This panel closes a mower's top and carries its controls. Datum: cover's top face; x forward, z up, mm.

- Foam seal, 1.5 thick in a 1 groove, round x -25 to 134, y ±35.
- Cover pilots for 2.9 screws: (56, ±52), (144, ±22), (246, ±22). Screws from below: (-14.5, ±22).
- Keypad board top z -1, screws (4, ±23), (44, ±23), (83, ±23). Its 10 mm keys at (56, ±10), (72, ±10), (-2, ±6.5) reach z 10.
- Lid: 4 x 20 pins, grooved at mid-length, at x 35, z 23; jaws 6 wide at y ±17.2; opens 100 degrees.
- Stop button: the same pins at x 48, z 12; 3 mm arms at y ±37.2; 14 mm springs on z 9 at (-7, ±21). Palm load 150 N.
- Dial: 10 mm shaft at (212, 0); 5 mm detent ball 12.5 behind it. 44 across, crown's underside at z 14; turns 300 degrees for 40 mm of cutting height, with a notch every 5 mm.
- Lid magnet 6 x 3 at (248, 0); its mate in the lid comes down to z 7.5.
- Shell opening, moving 5: x -42 to 299, y ±91.
- Sun, rain; 20,000 yearly.

So many small seats in fixed places call for one moulding, in ASA for the sun. The base is a 3 mm plate with a short skirt over the cover's edge. Above the keypad it rises to a pod at z 9, with a 2.5 mm roof and six key holes of 10.6 mm.

Six screws go in from above, outside the seal. At the tail the stop button is in the way, so two bosses there take screws from below, inside the seal.

Three cheeks carry the lid's pins and three on each side the button's. The button's pins are held on both sides of its arms; the lid's jaws sit on the free ends of theirs. The innermost holes are blind, which stops the pins. Slides from the sides core these holes and the throat into which the lid's rear wall swings.

Hollow pegs centre the button's springs and stop its stroke, taking most of the palm's load. A well guides the detent ball, a boss holds the magnet, and nine sunk ticks round the dial form the height scale.

The model, in CadQuery:

```python
"""Console. Heights run from the ground: the cover's top face, z 0 in the brief, is at NECK_Z = 181."""

import math
import cadquery as cq

THIN = 2.5
SMALL_PILOT = 2.3
SMALL_CLEAR = 3.2
SMALL_BOSS = 6.4
BOARD = 1.6
LEAD_IN = 0.6
PRESS, GLUE = 0.08, 0.15  # on the diameter: a hinge pin is that much larger than its hole, a glued magnet that much smaller
CUTTER_X = 140
LIFT = 40
HINGE_X, HINGE_Z = 35, 204
NECK_Z = 181
CONSOLE = [(-34, 34, 26), (14, 50, 40), (46, 74, 40), (140, 76, 300), (236, 56, 140), (281, 24, 34)]
CONSOLE_Z, POD_Z, POD = 184, 190, [(-25, 27.5, 17), (-2, 35, 20), (134, 35, 12)]
CONSOLE_SCREWS = [(56, 52), (144, 22), (246, 22)]
CONSOLE_TAIL_SCREW = (-14.5, 22)  # from below and inside the gasket, which it keeps squeezed under the stop button
KEY_Z = 178.4
KEY_SCREWS = [(4, 23), (44, 23), (83, 23)]
KEYS = [(56, 10), (72, 10)]
STOP_KEYS = [(-2, 6.5)]
KEY_D = 10
HINGE_PIN = 4
CHEEK = 4.4
CHEEK_FLOOR = 1.2
CHEEKS, JAW_Y, LID_STOP_X, LATCH = (-11.6, 0, 11.6), 17.2, 37.7, (248, 0, 188)
BUTTON_HINGE = (48, 193)
BUTTON_CHEEKS = (23, 32, 41.2)
BUTTON_SPRING = (-7, 21)
SPRING_PEG_Z = 201
THREAD_PITCH = 8
STARTS = 12
LEAD = THREAD_PITCH * STARTS
MODULE = 1.5
RING_TEETH = 64
PINION_TEETH = 32
DIAL_X = CUTTER_X + MODULE * (RING_TEETH + PINION_TEETH) / 2
DIAL_SEAT_Z = 195
DIAL_TURN, HEIGHT_STEP = 360 * LIFT / LEAD * RING_TEETH / PINION_TEETH, 5
CLICKS = [DIAL_TURN * step / LIFT for step in range(0, LIFT + 1, HEIGHT_STEP)]
DETENT_R = 12.5
DETENT_BALL = 5
DETENT_FLOOR = 183


def both(half):
    """The whole outline from its left half."""
    return [(x, -y, *rest) for x, y, *rest in half] + [c for c in reversed(half) if c[1]]


def pairs(spots):
    """Each place on the right and on the left."""
    return [(x, side * y) for x, y in spots for side in (-1, 1)]


def oblong(x, y, length, width):
    return [(x + i * length / 2, y + j * width / 2, 0) for i, j in ((-1, -1), (1, -1), (1, 1), (-1, 1))]


def slope(angle):
    return math.tan(math.radians(angle))


def outline(corners, grow=0, z=0):
    """Lines and arcs round the corners (anticlockwise), moved outward by grow."""
    points, turns = [cq.Vector(x, y, z) for x, y, _ in corners], []
    for k, (_, _, radius) in enumerate(corners):
        point = points[k]
        come = (point - points[k - 1]).normalized()
        go = (points[(k + 1) % len(points)] - point).normalized()
        angle = math.atan2(come.cross(go).z, come.dot(go))
        out = cq.Vector(come.y + go.y, -come.x - go.x, 0).normalized()
        point = point + out * (grow / math.cos(angle / 2))
        radius = radius and max(radius + math.copysign(1, angle) * grow, 0.3)
        reach = radius * math.tan(abs(angle) / 2)
        middle = point - out * math.copysign(radius / math.cos(angle / 2) - radius, angle)
        turns.append((point - come * reach, middle, point + go * reach))
    edges = []
    for k, (start, middle, end) in enumerate(turns):
        if (end - start).Length > 1e-6:
            edges.append(cq.Edge.makeThreePointArc(start, middle, end))
        edges.append(cq.Edge.makeLine(end, turns[(k + 1) % len(turns)][0]))
    return cq.Wire.assembleEdges(edges)


def block(corners, root, tip, grow=0, draft=1):
    """A drafted block: its outline holds at height root and narrows toward height tip."""
    return cq.Solid.makeLoft(
        [outline(corners, grow, root), outline(corners, grow - abs(tip - root) * slope(draft), tip)], True
    )


def pegs(spots, d, root, tip, draft=0.5):
    """Round bosses or core pins of diameter d at height root."""
    length, way = abs(tip - root), math.copysign(1, tip - root)
    pin = cq.Solid.makeCone(
        d / 2, d / 2 - length * slope(draft), length, cq.Vector(0, 0, root), cq.Vector(0, 0, way)
    )
    return cq.Workplane("XY").pushPoints(spots).eachpoint(lambda loc: pin.moved(loc))


def bores(spots, d, z0, z1):
    return cq.Workplane("XY", origin=(0, 0, z0)).pushPoints(spots).circle(d / 2).extrude(z1 - z0)


ceiling, (latch_x, _, latch_z) = POD_Z - THIN, LATCH

console = (
    cq.Workplane(obj=block(both(CONSOLE), NECK_Z - 4, CONSOLE_Z, draft=2))
    .union(block(both(POD), CONSOLE_Z, POD_Z, draft=5))
    .cut(block(both(CONSOLE), NECK_Z - 4, NECK_Z, -THIN + 0.2, 2))
    .cut(block(both(POD), NECK_Z, ceiling, -THIN + 0.3, 5))
    .union(pegs(pairs(KEY_SCREWS), SMALL_BOSS, ceiling, KEY_Z + BOARD))
    .union(pegs([(latch_x, 0)], 9.6, CONSOLE_Z, latch_z))
    .union(pegs(pairs([CONSOLE_TAIL_SCREW]), SMALL_BOSS, ceiling, NECK_Z))
)

cheek_profile = [
    (HINGE_X - 4.7, POD_Z),
    (HINGE_X + 13, POD_Z),
    (HINGE_X + 4.5, HINGE_Z + 4.5),
    (HINGE_X - 4.5, HINGE_Z + 4.5),
]
for y in CHEEKS:
    cheek = (
        cq.Workplane("XZ", origin=(0, y, 0))
        .polyline(cheek_profile)
        .close()
        .extrude(3, both=True)
        .edges("|Y")
        .edges(">Z")
        .fillet(4)
        .intersect(cq.Workplane(obj=block(oblong(HINGE_X, y, 30, CHEEK), POD_Z, HINGE_Z + 5, draft=0.5)))
    )
    console = console.union(cheek)

# Cheeks of the stop button's hinge (the middle ones take the pins' grooves), the pegs in its springs, and the well of the dial's detent
pivot_x, pivot_z = BUTTON_HINGE
for y, z in zip(BUTTON_CHEEKS, (POD_Z, POD_Z, CONSOLE_Z)):
    for side in (-1, 1):
        console = console.union(block(oblong(pivot_x, side * y, 10, CHEEK), z, pivot_z + 4.3, draft=0.5))
console = console.union(pegs(pairs([BUTTON_SPRING]), 11.6, POD_Z, SPRING_PEG_Z, 2)).union(
    pegs([(DIAL_X - DETENT_R, 0)], 9, CONSOLE_Z, DIAL_SEAT_Z - 1)
)

# The height scale: a long tick at every 10 mm, a short one between
for k, click in enumerate(CLICKS):
    length = 3 if k % 2 else 6
    tick = block(oblong(DIAL_X + 24 + length / 2, 0, length, 1.2), CONSOLE_Z, CONSOLE_Z - 0.4, draft=10)
    console = console.cut(
        cq.Workplane(obj=tick).rotate((DIAL_X, 0, 0), (DIAL_X, 0, 1), DIAL_TURN / 2 - click)
    )

console = (
    console.cut(bores(pairs(KEY_SCREWS), SMALL_PILOT, KEY_Z + BOARD, POD_Z - 1.6))
    .cut(pegs(pairs([BUTTON_SPRING]), 7, ceiling, SPRING_PEG_Z - THIN, 2))
    .cut(bores(pairs([CONSOLE_TAIL_SCREW]), SMALL_PILOT, NECK_Z, POD_Z - 1.6))
    .cut(bores([(latch_x, 0)], 6 + GLUE, latch_z, latch_z - 3))
    .cut(pegs([(DIAL_X - DETENT_R, 0)], DETENT_BALL + 0.3, DIAL_SEAT_Z - 1, DETENT_FLOOR))
    .cut(bores(pairs(KEYS + STOP_KEYS), KEY_D + 0.6, POD_Z, ceiling))
    .cut(bores(pairs(CONSOLE_SCREWS), SMALL_CLEAR, CONSOLE_Z, NECK_Z))
    .cut(bores([(DIAL_X, 0)], 10.6, CONSOLE_Z, NECK_Z))
    .cut(pegs([(DIAL_X, 0)], 10.6 + 2 * LEAD_IN, NECK_Z, NECK_Z + LEAD_IN + 0.3, 45))
)

LID_PIN_Y, BUTTON_PIN_Y = CHEEK_FLOOR / 2, BUTTON_CHEEKS[0] - CHEEK / 2 + CHEEK_FLOOR  # where the pins bottom


def pin_seats(x, z, floor, cheek):
    """A hinge pin's hole on either side: chamfered in the outer cheek, blind in the inner one."""
    mouth, d = cheek + CHEEK / 2, HINGE_PIN - PRESS
    chamfer = cq.Solid.makeCone(
        d / 2 + LEAD_IN, d / 2 - 0.3, LEAD_IN + 0.3, cq.Vector(x, mouth, z), cq.Vector(0, -1, 0)
    )
    return (
        cq.Workplane("XZ", origin=(x, mouth, z))
        .circle(d / 2)
        .extrude(mouth - floor)
        .union(chamfer)
        .mirror("XZ", union=True)
    )


# The lid's rear wall swings in under the hinge, and stops against the cheeks just past upright.
hinge_throat = (
    cq.Workplane("XZ")
    .polyline(
        [(HINGE_X - 8, POD_Z), (LID_STOP_X, POD_Z), (LID_STOP_X, HINGE_Z - 5.6), (HINGE_X - 8, HINGE_Z - 2.6)]
    )
    .close()
    .extrude(JAW_Y, both=True)
    .edges("|Y")
    .edges(">X")
    .edges(">Z")
    .fillet(1.2)
)

result = (
    console.cut(pin_seats(HINGE_X, HINGE_Z, LID_PIN_Y, CHEEKS[-1]))
    .cut(pin_seats(*BUTTON_HINGE, BUTTON_PIN_Y, BUTTON_CHEEKS[-1]))
    .cut(hinge_throat)
)
```
